The right side of a robot's wrist fork carries a running belt, which has to be closed off from fingers and anything thicker than 1 mm (IP40). The part must carry on the painted casting's shape without a step.

The datum is the wrist axis, x forward, z up, and heights count outward from the casting's milled seat.

- Seat outline: a round end of 44.3 mm radius about the axis, then nearly straight sides to a flat rear end at x = −139.5, where it is 96.6 mm high.
- Belt and pulleys: 11 mm high, about (0, 0) and (−75, 0), up to 11.2 mm in radius.
- M3 threads in the seat at (−127, 41) and (32, 19).
- The forearm turns past the rear end, 1 mm away from the casting, so nothing may stick out there.
- Total height at most 17 mm, for narrow machine doors.
- It comes off for belt service.

1,500 a year for several years.

A shallow, rounded shell at 1,500 a year for several years pays for a mould, and moulding gives the curved edge and screw bosses in one shot. The material is flame-retardant PC-ABS, since motors and wiring lie behind it.

The shell is 15 mm high with a 2.5 mm wall. Its inside is 12.5 mm above the seat, 1.5 mm clear of the pulleys. The sides carry on the casting's slope of 1.1°, which is also the draft that lets the part leave the mould.

The outer edge is rounded by 11 mm, except at the rear. There the end stays flat and square-edged, to close against the forearm without a notch. The draft tilts this end too, and alone would set it back from the casting's end by 0.7 mm at the seat and 1 mm at the top. So the whole end is moved 0.7 mm to the rear: at the seat it lies at x = −139.5, flush with the casting, and at the top 0.3 mm short of that, so nothing sticks out. The inside corners at that end have only 0.8 mm of radius, since a thicker corner would show as a sink mark.

Two bosses stand over the threads. The screw heads sink into them and bear on 2.5 mm of plastic just above the seat, so the screws are short and nothing projects.

The part in FreeCAD (millimetres):

```python
"""Right fork cover. The origin lies on the wrist axis, x forward, z up; the seat is at y = -38, and heights count from there toward -y."""

import math
import FreeCAD as App
import Part
from FreeCAD import Vector

FOREARM_LENGTH = 340
DRAFT = math.tan(math.radians(1.1))
COVER_WALL = 2.5
SEAM = 0.5
COVER_FILLET = 0.8
CLEAR = {2: 2.4, 3: 3.4, 4: 4.5, 5: 5.5, 6: 6.6}
HEADS = {"ISO4762": {2: (3.8, 2, 1.5), 3: (5.5, 3, 2.5), 4: (7, 4, 3), 5: (8.5, 5, 4), 6: (10, 6, 5)},  # across, high, key
         "ISO7380": {3: (5.7, 1.65, 2), 4: (7.6, 2.2, 2.5), 5: (9.5, 2.75, 3)},
         "ISO14581": {3: (5.5, 1.65, 2.4)}}
J4_LINE = 200
FORK_REAR, FORK_TOP, FORK_R, FORK_SEAT, FORK_HALF, FORK_ROUND = J4_LINE - FOREARM_LENGTH + SEAM, 49, 45, 38, 53, 11
FORK_COVER_SCREWS = [(-127, 41), (32, 19)]


def screw_wells(points, way, screw=3, reach=40):
    """For recessed screws that bear COVER_WALL above these points: the bosses, and what is cored out of them."""
    head = HEADS["ISO7380"][screw][0] / 2 + 0.5
    boss = head + 1.6
    hole = CLEAR[screw] / 2
    bosses, recesses = [], []
    for at in points:
        bosses.append(Part.makeCone(boss, boss + DRAFT * reach, reach, at, way))
        recesses.append(Part.makeCone(hole, hole + 0.05, COVER_WALL, at, way))
        recesses.append(Part.makeCone(head, head + 2 * DRAFT * reach, reach - COVER_WALL, at + way * COVER_WALL, way))
    return bosses, recesses


def beyond(shape, level):
    """What lies of a shape beyond that coordinate, toward -y."""
    return shape.common(Part.makeBox(300, 100, 200, Vector(-200, level - 100, -100)))


def fork_outline(inset, y, rear):
    lean = math.asin((FORK_TOP - FORK_R) / -FORK_REAR)
    radius = FORK_R - inset
    x, z = radius * math.sin(lean), radius * math.cos(lean)
    back = rear + inset
    rise = z + (x - back) * math.tan(lean)
    low, high = Vector(x, y, -z), Vector(x, y, z)
    rear_high, rear_low = Vector(back, y, rise), Vector(back, y, -rise)
    return Part.Wire([
        Part.Arc(low, Vector(radius, y, 0), high).toShape(),
        Part.LineSegment(high, rear_high).toShape(),
        Part.LineSegment(rear_high, rear_low).toShape(),
        Part.LineSegment(rear_low, low).toShape(),
    ])


def fork_skin(wall=0, rear=FORK_REAR - DRAFT * FORK_SEAT):  # the draft brings the rear end to FORK_REAR at the seat
    half = FORK_HALF - wall
    skin = Part.makeLoft([fork_outline(wall, 0, rear), fork_outline(wall + DRAFT * half, -half, rear)], True, True)
    rim = [e for e in skin.Edges
           if abs(e.CenterOfMass.y + half) < 0.001 and e.CenterOfMass.x > rear + 10]
    skin = skin.makeFillet(FORK_ROUND - wall, rim)
    if wall:
        rear_face = min(skin.Faces, key=lambda f: f.CenterOfMass.x)
        skin = skin.makeFillet(COVER_FILLET, [e for e in rear_face.Edges if e.CenterOfMass.y < -1])
    return skin


outside = beyond(fork_skin(), -FORK_SEAT)
room = beyond(fork_skin(COVER_WALL), -(FORK_SEAT - 1))
bosses, recesses = screw_wells([Vector(x, -FORK_SEAT, z) for x, z in FORK_COVER_SCREWS], Vector(0, -1, 0))

for boss in bosses:
    room = room.cut(boss)
cover = outside.cut(room)
for recess in recesses:
    cover = cover.cut(recess)

result = cover
Part.show(result)
```
